Needed: the pivot for a concealed door hinge in an indoor panelboard, fitted from above once the door is in place.

- It passes through three steel eyes in line. The two outer ones are fixed, 24 mm long each, with 5.0 mm bores. The middle one belongs to the door, has a 5.2 mm bore and is 41.3 mm long, in a 42.5 mm gap. Overall length over the eyes: 90.5 mm.
- The outer eyes are 9 mm across outside.
- The door turns 124 degrees by hand. The pivot must stay still in the fixed eyes and must not drop through.
- The two pivots are the door's only earth path, so each needs firm metal contact with a fixed eye. The door's eye is bare metal, and the door's weight presses it on the pivot.
- Two hinges, 554 mm apart, carry a door of about 4 kg centred 176 mm from the axis.
- 8,000 a year.

The pivot must grip the fixed eyes, turn freely in the door's eye and stay up. A 5.02 mm shank is 0.02 mm tight in the 5.0 mm bores and 0.18 mm loose in the 5.2 mm one. A knurl under the head bites into the upper eye, which stops the pin turning and gives the earth path bare metal. A smooth shank alone has only its 0.02 mm of grip and no sure earth contact. The knurl is straight, with 24 ridges from the head down, 10 mm long and 5.2 mm over the crests, which is 0.2 mm more than the bore. It ends inside the 24 mm upper eye, so the door's eye turns on the smooth shank.

The head is 7 mm across and 2 mm high. It can't pass the 5 mm bore, and it stays within the eye's 9 mm outline. The shank is 91.5 mm long, so its tip stands 1 mm out of the lower eye. A 0.5 mm chamfer leads it through the three bores.

The load is small. The door pulls sideways with 39 x 176 / 554 = 12 N; at the middle of the 42.5 mm gap that bends the pin to 12 x 42.5 / 4 / 12.4 = 10 MPa. Soft heading steel is therefore enough. One blow forms the head from wire and rolling forms the knurl, quick work at 8,000 a year, and zinc plating keeps off rust.

CAD program (build123d, mm):

```python
"""Hinge pin. Headed pin, knurled under the head and driven into the two fixed eyes. Origin: under the head."""

from build123d import *

HINGE_W = 41.3
PIN_D = 5
EYE_W = 24
END_PLAY = 1.2  # between the fixed eyes, for the welding jigs; the door's eye settles on the lower one
LEAF_W = HINGE_W + END_PLAY + 2 * EYE_W
PIN_SHANK, PIN_L, PIN_HEAD, PIN_EDGE = PIN_D + 0.02, LEAF_W + 1, (7, 2), 0.5
KNURL_D, KNURL_L, RIDGES, RIDGE_R = PIN_D + 0.2, 10, 24, 0.25  # bites into the upper eye: over the crests, length, number of ridges, and their square section from middle to corner


def discs(d, places):
    with BuildSketch() as sketch:
        with Locations(*places):
            Circle(d / 2)
    return sketch.sketch


def along_z(sketch, z0, z1, mode=Mode.ADD):
    extrude(Plane.XY.offset(z0) * sketch, z1 - z0, dir=(0, 0, 1), mode=mode)


with BuildPart() as pin:
    along_z(discs(PIN_SHANK, [(0, 0)]), -PIN_L, 0)
    along_z(discs(PIN_HEAD[0], [(0, 0)]), 0, PIN_HEAD[1])
    chamfer(pin.edges().sort_by(Axis.Z)[0], PIN_EDGE)
    fillet(pin.edges().sort_by(Axis.Z)[-1], PIN_EDGE)
    with BuildSketch(mode=Mode.PRIVATE) as knurl:
        with PolarLocations(KNURL_D / 2 - RIDGE_R, RIDGES):
            RegularPolygon(RIDGE_R, 4)
    along_z(knurl.sketch, -KNURL_L, 0)

result = pin.part
```
